We need 134,400 conductors a year to join neighbouring battery cells in series, each carrying 157 A, or 180 A when the cells are nearly empty. The two aluminium poles are 16 mm wide, level with each other and 79.7 mm apart, and that distance changes a little as the cells swell; a sensing wire lands 18 mm from the middle between them. An insulating cover lies 10.4 mm above the poles, with ribs 22 mm to one side of their line and barriers 79 mm from the middle at both ends, all inside a closed module whose cells stay at 35 °C or less.

A stiff strip between two swelling cells would pull on its own joints. This one has a hump in the middle, 4.5 mm high with sloped flanks, which bends instead. With the sheet's thickness it rises 7 mm, under a cover at 10.4 mm.

The link is aluminium 1350: it conducts well, is soft enough to give, and can be laser welded to aluminium poles. At 134,400 a year it is stamped in a progressive die that pierces, forms and parts it.

The section of 40 x 2.5 mm carries 180 A at 1.8 A/mm². The link runs 15 mm past each pole's centre, so a 16 mm pole is covered with 7 mm to spare. A 4 mm hole over each pole lets the welder's camera find it.

Flat metal between hump and weld leaves a place for the sensing wire. The outer corners are rounded to 5 mm.

CAD program (CadQuery, mm):

```python
"""Cell link. The welder's camera finds the poles through its holes."""

import math
import cadquery as cq

CELL_T = 71.7
SPACER_T = 8
CELL_PITCH = CELL_T + SPACER_T
LINK_W, LINK_T, LINK_OVER, LINK_R, SIGHT_HOLE = 40, 2.5, 15, 5, 4
HUMP_W, HUMP_H = 14, 4.5  # it gives as the cells swell

end, crest = CELL_PITCH / 2 + LINK_OVER, HUMP_W / 2
foot = crest + HUMP_H
shift = LINK_T * math.tan(math.radians(22.5))  # of the upper corners at the 45 degree bends

under = [(-end, 0), (-foot, 0), (-crest, HUMP_H), (crest, HUMP_H), (foot, 0), (end, 0)]
over = [
    (end, LINK_T),
    (foot + shift, LINK_T),
    (crest + shift, HUMP_H + LINK_T),
    (-crest - shift, HUMP_H + LINK_T),
    (-foot - shift, LINK_T),
    (-end, LINK_T),
]
link = cq.Workplane("YZ", origin=(-LINK_W / 2, 0, 0)).polyline(under + over).close().extrude(LINK_W)

# each bend has an inside radius of the sheet's thickness
link = (
    link.edges("|X")
    .filter(lambda e: abs(e.Center().y) < end - 1 and LINK_T - 0.01 < e.Center().z < HUMP_H + 0.01)
    .fillet(LINK_T)
)
link = (
    link.edges("|X")
    .filter(lambda e: abs(e.Center().y) < end - 1 and (e.Center().z < 0.01 or e.Center().z > HUMP_H + LINK_T - 0.01))
    .fillet(2 * LINK_T)
)

link = link.edges("|Z").fillet(LINK_R)
link = (
    link.copyWorkplane(cq.Workplane("XY", origin=(0, 0, LINK_T)))
    .pushPoints([(0, -CELL_PITCH / 2), (0, CELL_PITCH / 2)])
    .hole(SIGHT_HOLE)
)

result = link
```
